This wall part of an outdoor car charger (−30 to +50 °C, 100,000 a year) carries supply wiring, a plug-in module and the cover. Datum in mm: wall z = 0, centre x = 0, y up.
- Wall screws 4.2: x ±62.5, y 52 and 212.
- Module: back z 30. Four lugs, z 35–38, reach x ±82, rest at y 106–116 and 173–183, enter 8 higher. Tugs pull each lower lug out with 50 N; plugging in lifts them, 71 N together, against 9 mm cover posts.
- Cover: front and underside only, inner face z 75 at top. Hooks 1.6 thick, x ±84, y 89 and 205; eyes 6.6 wide from z 34.6.
- Terminal block: 2.9 screws (±33, 120.5), (0, 197.5), z 11.
- Cables to 22, z 16: above x −31, 0, 31; below x 0. Clamp screws 3.5, ±15.5 beside each, y 228 and 89.
- Tag 20: (−44, 77), z 27.
- Padlock eye 5: (−79, 222), below z 38.

The cover has no sides, so this part is a deep tub: back, flared sides and top, open below. It is injection moulded in flame-retardant PC-ABS with 2.5 mm walls.

Four ledges, 3.2 mm thick, stand 0.3 mm in front of the lugs. Taken as a plain cantilever from the side wall, a lower ledge sees 50 N × 9.4 mm on an 8.4 × 3.2 mm section, about 33 MPa. That is acceptable for an occasional tug, and to be tested. Stops under the lugs slope to lead the module in. A rib 19 mm above each stop backs the cover's post.

Windows through the back and sides let the tool form the undersides of the ledges and catches without slides. They also vent the box.

The top cable entries get an upright face, since the flared top would tilt them. Their holes are 24 mm, to leave room for a sealing plug round a 22 mm cable. Saddles carry the cables at z 5.

The model, in build123d:

```python
"""Backplate."""

from functools import cache
from math import cos, radians, sin, tan
from build123d import *

WALL, DRAFT, ROOT_R = 2.5, 0.5, 0.8
PILOT = 2.4
BOSS = 7
BIG_PILOT = 2.8
BIG_BOSS = 7.6
WIDTH, HEIGHT, DEPTH = 193, 258, 106
CREST, NOSE, WING = Vector(64, HEIGHT, 77), Vector(16.5, 50, 106.5), Vector(WIDTH / 2, 235, 52)
SIDE_FLARE, TOP_FLARE, SHOULDER_W, SHOULDER_DROP, CORNER_R = 21, 17, 44, 4.5, 19
KEEL_Y, KEEL_ANGLE, KEEL_DRAFT, KEEL_R = -7.5, 33, 3.5, 46
BROW_R, GATE_LAND = 6.5, 0.4
CHEEK_BLEND = [((10, 6, 110), 52), ((110, 73, 33), 19), ((260, 174, -82), 18)]  # place and radius at three points along the edge
HOOK_X = 84
HOOK_YS = (89, 205)
HOOK_T = 1.6
CATCH_Z = 35
CATCH_W = 5.6
BARB = 1.2
TILT = 45
WELL = Plane((0, 31, 86.5), (-1, 0, 0), (0, sin(radians(TILT)), -cos(radians(TILT))))
OVERHANG, BED_Z, BAY_X, RIB = 0.8, 30, 68, 1.6
WALL_SCREWS = [(x, y) for x in (-62.5, 62.5) for y in (52, 212)]  # 125 x 160 centres
ENTRY_XS, ENTRY_Y, LOW_ENTRY_Y, ENTRY_Z, ENTRY_D, CHANNEL_W = (-31, 0, 31), 238.5, 78, 16, 24, 30
DRAIN_X = 12
DRAIN_Z = 5
DRAIN_D = 4
RELIEF_Y, LOW_RELIEF_Y, RELIEF_Z, SADDLE_Z = 228, 89, 16, 5
RELIEF_SPAN = 31
LEDGE_X = 76
LEDGE_YS = (106, 173)
LEDGE_L = 7
LEDGE_T = 3.2
LANE_L = 19
EYE_X, EYE_Y, EYE_W, EYE_HOLE, EYE_Z = 79, 222, 11, 5, 34.5  # for a padlock of 20 with a shackle of 3.5
TAG_AT = (-44, 77)
TAG_Z = 27
TAG_STAND = 12
BLOCK_L = 67
BLOCK_Y = 159
BLOCK_EAR_Z = 11
BLOCK_SCREWS = [(x, BLOCK_Y + s * (BLOCK_L / 2 + 5)) for x, s in ((-33, -1), (33, -1), (0, 1))]  # clear of the cores' lanes beside the block
SEAM_Z = 38
RIM_T = 3
FRONT = Plane((0, NOSE.Y, NOSE.Z), (1, 0, 0), Vector(1, 0, 0).cross(CREST - NOSE))
FACET = Plane(NOSE, z_dir=(WING - NOSE).cross(CREST - NOSE))
UNDERSIDES = [Plane((0, KEEL_Y, 0), z_dir=(s * sin(radians(KEEL_ANGLE)), -cos(radians(KEEL_ANGLE)), tan(radians(KEEL_DRAFT)))) for s in (1, -1)]


def level(z):
    return Plane.XY.offset(z)


def across(y):
    """The plane at height y, with X and Z as its axes; it faces down."""
    return Plane.XZ.offset(-y)


def pairs(x, ys):
    return [(s * x, y) for s in (-1, 1) for y in ys]


def cored_hole(d, depth):
    """A drafted pilot hole, down from each of the current places."""
    Cone(d / 2 - (depth - 4) * tan(radians(DRAFT)), d / 2 + 4 * tan(radians(DRAFT)), depth, align=(Align.CENTER, Align.CENTER, Align.MAX), mode=Mode.SUBTRACT)


def ridge(a, b, inset, ends, reach=600):
    """All that lies inset behind two planes, which meet in a blend."""
    edge = a.offset(-inset).intersect(b.offset(-inset))
    half = radians(a.z_dir.get_angle(b.z_dir)) / 2
    with BuildPart() as wedge:
        for near, radius in ends:
            at = edge.position + edge.direction * (Vector(near) - edge.position).dot(edge.direction)
            with BuildSketch(Plane(at, a.z_dir + b.z_dir, edge.direction)) as section:
                Polygon((0, 0), (-reach * sin(half), reach * cos(half)), (-reach, 0), (-reach * sin(half), -reach * cos(half)), align=None)
                fillet(section.vertices().sort_by(Axis.X)[-1], radius - inset)
        loft(ruled=True)
    return wedge.part


def keel(inset):
    return ridge(*UNDERSIDES, inset, [((0, 0, -40), KEEL_R), ((0, 0, 120), KEEL_R)])


@cache
def shield(inset):
    """The faceted form that cover and module share, inset from the cover's face."""
    with BuildPart() as form:
        add(ridge(FACET, UNDERSIDES[0], inset, CHEEK_BLEND))
        add(keel(inset), mode=Mode.INTERSECT)
        add(ridge(FRONT, -WELL, inset, [((x, 0, 0), BROW_R) for x in (-WIDTH, WIDTH)]), mode=Mode.INTERSECT)
        split(bisect_by=Plane.YZ)
        mirror(about=Plane.YZ)
    return form.part


def flare(inset, start):
    """Top and sides, which spread from the wall to the cover's edges."""
    with BuildPart() as form:
        for z in (start, DEPTH + 4):
            half = WING.X + (z - WING.Z) * tan(radians(SIDE_FLARE)) - inset
            top = CREST.Y + GATE_LAND + (z - CREST.Z) * tan(radians(TOP_FLARE)) - inset
            side = [(half, -20), (half, top - SHOULDER_DROP), (half - SHOULDER_W + inset, top)]
            with BuildSketch(level(z)) as section:
                Polygon(*side, *[(-x, y) for x, y in side[::-1]], align=None)
                fillet(section.vertices().group_by(Axis.Y)[1], CORNER_R - inset)
        loft(ruled=True)
    return form.part


def tub(wall):
    """The backplate's outside, or its hollow, with an upright seat for the top cable entries."""
    with BuildPart() as form:
        add(flare(OVERHANG + wall / cos(radians(SIDE_FLARE)), wall))
        with BuildSketch(level(wall)), Locations((0, ENTRY_Y)):
            Rectangle(96 - 2 * wall, 30)
        extrude(amount=20, taper=-1)
        with BuildSketch(), Locations((0, ENTRY_Y - wall)):
            Rectangle(102 + 2 * wall, 30, align=(Align.CENTER, Align.MIN))
        extrude(amount=BED_Z + 1 + wall, taper=1, mode=Mode.SUBTRACT)
        fillet(form.edges().group_by(Axis.Z)[0], ROOT_R)
    return form.part


def side_windows():
    """Vents behind the ledges, the catches and the padlock's eye."""
    def window(x, y, length, top, lower_draft=3):
        with BuildPart() as vent:
            for down in (top + 1, 0):
                grow, lower = down * tan(radians(3)), down * tan(radians(lower_draft))
                with BuildSketch(level(top - down)), Locations((x - grow, y - lower)):
                    Rectangle(18 + 2 * grow, length + lower + grow, align=Align.MIN)
            loft(ruled=True)
        return vent.part

    with BuildPart() as windows:
        add([window(LEDGE_X, y, LEDGE_L + 0.2, SEAM_Z + 0.3, DRAFT) for y in LEDGE_YS])
        add([window(LEDGE_X, y - CATCH_W / 2 - 0.2, CATCH_W + 0.4, CATCH_Z) for y in HOOK_YS])
        mirror(about=Plane.YZ)
        add(window(EYE_X - EYE_W / 2 - 0.2, EYE_Y - EYE_W / 2 - 0.2, EYE_W + 0.4, EYE_Z).mirror(Plane.YZ))
    return windows.part


def top_entries(length):
    with BuildPart() as holes:
        with BuildSketch(across(ENTRY_Y - 3)), Locations([(x, ENTRY_Z) for x in ENTRY_XS]):
            Circle(ENTRY_D / 2)
        extrude(amount=-length)
    return holes.part


def low_entry(length):
    """With the wiring bay's two drains beside it."""
    with BuildPart() as holes:
        with BuildSketch(across(LOW_ENTRY_Y + 2)):
            with Locations((0, ENTRY_Z)):
                Circle(ENTRY_D / 2)
            with Locations(pairs(DRAIN_X, [DRAIN_Z])):
                Circle(DRAIN_D / 2)
        extrude(amount=length)
    return holes.part


relief_bosses = pairs(RELIEF_SPAN / 2, [RELIEF_Y, LOW_RELIEF_Y]) + pairs(1.5 * RELIEF_SPAN, [RELIEF_Y])
ledge_z, stop_t = SEAM_Z + 0.3, RIB - 0.2
with BuildPart() as ribs:
    # wall of the wiring bay and of the cable channel, half of each
    with BuildSketch(level(BED_Z)):
        with BuildLine():
            Polyline((BAY_X + 1, HEIGHT), (BAY_X + 1, LOW_ENTRY_Y + 21), (CHANNEL_W / 2 + 1, LOW_ENTRY_Y), (CHANNEL_W / 2 + 1, -5))
            offset(amount=RIB / 2)
        make_face()
        with Locations((0, LOW_ENTRY_Y)):
            Rectangle(CHANNEL_W + 4, 2)
        with Locations([(BAY_X + 1, y) for y in LEDGE_YS]):
            Rectangle(25, RIB, align=(Align.MIN, Align.MAX))
    extrude(amount=-BED_Z, taper=-DRAFT)
    # end stops and ledges for the module's lugs, sloped to lead its rim in
    for y in LEDGE_YS:
        for z, x in ((BED_Z, LEDGE_X - 0.7), (ledge_z - 1.5, LEDGE_X - 0.6), (ledge_z, LEDGE_X)):
            with BuildSketch(level(z)), Locations((x, y - stop_t / 2)):
                Rectangle(20, stop_t + 2 * (ledge_z - z) * tan(radians(DRAFT)), align=(Align.MIN, Align.CENTER))
        loft(ruled=True)
        for z, x in ((ledge_z, LEDGE_X), (ledge_z + LEDGE_T, LEDGE_X + 1.5)):
            with BuildSketch(level(z)), Locations((x, y + LEDGE_L)):
                Rectangle(20, LEDGE_L + stop_t, align=(Align.MIN, Align.MAX))
        loft(ruled=True)
    # ribs that end the lanes and back the cover's posts
    with BuildSketch(level(ledge_z)), Locations([(LEDGE_X + 1.5, y + LANE_L) for y in LEDGE_YS]):
        Rectangle(20, RIB, align=Align.MIN)
    extrude(amount=-ledge_z, taper=-DRAFT)
    # catches for the cover's hooks
    for z, back in ((CATCH_Z, 0), (CATCH_Z + 8, 4.5)):
        with BuildSketch(level(z)), Locations((HOOK_X + HOOK_T / 2 - BARB + back, HOOK_YS[0])):
            Rectangle(10, CATCH_W - back / 3, align=(Align.MIN, Align.CENTER))
    catch = loft(ruled=True)
    add(Pos(0, HOOK_YS[1] - HOOK_YS[0]) * catch)
    split(bisect_by=Plane.YZ)
    mirror(about=Plane.YZ)
    # the padlock's eye
    with BuildSketch(level(EYE_Z)), Locations((-EYE_X, EYE_Y)):
        SlotCenterPoint((-EYE_W / 2, 0), (0, 0), EYE_W)
        Circle(EYE_HOLE / 2, mode=Mode.SUBTRACT)
    extrude(amount=RIM_T)
with BuildPart() as plate:
    add(tub(0))
    with BuildPart(mode=Mode.SUBTRACT):
        add(tub(WALL))
        add(ribs.part, mode=Mode.SUBTRACT)
    add(shield(WALL), mode=Mode.INTERSECT)
    add(side_windows(), mode=Mode.SUBTRACT)
    add([top_entries(6), low_entry(4)], mode=Mode.SUBTRACT)
    # saddles under the cables, and bosses for strain relief and terminal block
    with BuildSketch(level(WALL)), Locations([(x, RELIEF_Y) for x in ENTRY_XS] + [(0, LOW_RELIEF_Y)]):
        Rectangle(RELIEF_SPAN - 5, RIB)
    extrude(amount=SADDLE_Z - WALL, taper=DRAFT)
    for places, boss, pilot, top in ((relief_bosses, BIG_BOSS, BIG_PILOT, RELIEF_Z), (BLOCK_SCREWS, BOSS, PILOT, BLOCK_EAR_Z)):
        with BuildSketch(level(WALL)), Locations(places):
            Circle(boss / 2)
        extrude(amount=top - WALL, taper=DRAFT)
        with Locations(level(top)), Locations(places):
            cored_hole(pilot, top - WALL)
    # a stand that brings the tag near its reader
    with BuildSketch(level(WALL)), Locations(TAG_AT):
        Circle(TAG_STAND / 2)
    extrude(amount=TAG_Z - WALL, taper=DRAFT)
    with Locations((*TAG_AT, TAG_Z)):
        cored_hole(TAG_STAND - 2 * RIB - 0.4, TAG_Z - WALL)
    # screw holes, and drains for the side channels
    with BuildSketch(), Locations(WALL_SCREWS + pairs(21, [10])):
        Circle(2.5)
    extrude(amount=WALL, mode=Mode.SUBTRACT)

result = plate.part
```
